Needed: the fixed half of a rack cover's latch. Datum: the rack screw's axis at the post's face; x outboard, z to the aisle.

- One rack screw holds it: M5, M6, 10-32 or 12-24, head to 12.5 across. M6 needs 1 mm each way along x.
- Stay outboard of the post's edge, at x −7.5.
- Bolt: a bar sprung inboard, 37.2 long in y, 3 × 3 in section, inboard face x −0.95, top z 15.5. Catch it beyond y ±15.8. Pushing the cover on must move it outboard.
- Cover's guides: 36.2 apart beside the part. Above it they step in to 32 apart, and the step seats on it at z 19 at the deepest push. Stops: x −7.9 and 6.6; leave 0.9 float each way.
- Foam pads, 7 across and 4 thick, at z 4.4, x 1.95, y ±11, need a flat face that squeezes them by a quarter.
- Pull: 28 N at each end of the bar.
- Indoor use, 100,000 a year.

A flat foot with a hook at each side is a U of sheet, and at this volume a progressive die makes it in one pass. I use 1.5 mm DC01, tumbled and zinc plated. That thickness also squeezes the foam by 1.1 mm, or 28%.

The U is 35.6 mm wide, 0.3 mm clear of each guide, and 19 high. The foot runs from x −7 to 5.7, between the cover's stops. Its slot is 8 × 6.6 mm, for every thread listed. Two 2.5 mm holes locate the strip in the die.

Each hook's underside is square to the pull, at z 15.5, and laps the bar by 2 mm. Above it a 30° ramp pushes the bar aside. The throat, 3.2 mm deep, clears the floating bar.

The neck, 2.5 mm wide, sees 28 × 3.9 / 1.57 + 28 / 3.8 = 77 MPa, against 140 at yield, the least to count on in DC01.

CAD program (CadQuery, mm):

```python
"""Keeper. The latch's strike: a U of sheet with two hooks, screwed to the rack's post or the unit's ear"""

from math import radians, tan
import cadquery as cq

SLIDER_T = 3
BAR_X = 231.6
RAMP = 30
LAND = 0.5
OVERLAP = 2
RETAINER_Z = 10.5
RACK_X, RACK_SLOT_L, RACK_SLOT_W = 465.1 / 2, 8, 6.6  # EIA-310: the middle hole of the U, for M5, M6, 10-32 or 12-24
SHEET, BEND_R, CORNER_R, NOSE_R = 1.5, 1.5, 0.8, 0.3
DIE_PILOT_D, DIE_PILOTS = 2.5, [(-3.5, -10.5), (-3.5, 10.5)]
KEEPER_IN, KEEPER_OUT, KEEPER_W, KEEPER_H = -7, 5.7, 35.6, 19
HEEL_H, BACK_LEAN, THROAT, SHOULDER_Z, SHOULDER_LEAD = 4.5, 12, 3.2, 11.2, 3
STANDOFF = 2  # of the rim from the rack: swung out by one end, the bezel unhooks before its tip touches
SLIDER_Z = RETAINER_Z + SLIDER_T
NOSE_X, NOSE_Z = BAR_X + OVERLAP - RACK_X, STANDOFF + SLIDER_Z
HOOK = [(KEEPER_IN, HEEL_H, CORNER_R),
        (KEEPER_IN + (KEEPER_H - HEEL_H) * tan(radians(BACK_LEAN)), KEEPER_H, CORNER_R),
        (NOSE_X - (KEEPER_H - NOSE_Z - LAND) * tan(radians(RAMP)), KEEPER_H, CORNER_R),
        (NOSE_X, NOSE_Z + LAND, NOSE_R), (NOSE_X, NOSE_Z, NOSE_R),
        (NOSE_X - THROAT, NOSE_Z, NOSE_R), (NOSE_X - THROAT, SHOULDER_Z, CORNER_R),
        (KEEPER_OUT - SHOULDER_LEAD * tan(radians(RAMP)), SHOULDER_Z, CORNER_R),
        (KEEPER_OUT, SHOULDER_Z - SHOULDER_LEAD, CORNER_R)]

channel = (
    cq.Workplane("XY", origin=(0, 0, KEEPER_H))
    .box(-2 * KEEPER_IN, KEEPER_W, 2 * KEEPER_H)
    .edges("|X").fillet(BEND_R + SHEET)
)
inside = (
    cq.Workplane("XY", origin=(0, 0, KEEPER_H))
    .box(-2 * KEEPER_IN, KEEPER_W - 2 * SHEET, 2 * (KEEPER_H - SHEET))
    .edges("|X").fillet(BEND_R)
)

hook = (
    cq.Workplane("XZ")
    .polyline([(KEEPER_IN, 0), (KEEPER_OUT, 0)] + [(x, z) for x, z, _ in HOOK[::-1]])
    .close()
    .extrude(KEEPER_W, both=True)
)
for x, z, radius in HOOK:
    hook = hook.edges("|Y").edges(cq.selectors.NearestToPointSelector((x, 0, z))).fillet(radius)

holes = (
    cq.Workplane("XY")
    .slot2D(RACK_SLOT_L, RACK_SLOT_W)
    .pushPoints(DIE_PILOTS)
    .circle(DIE_PILOT_D / 2)
    .extrude(SHEET)
)

result = channel.cut(inside).intersect(hook).cut(holes)
```
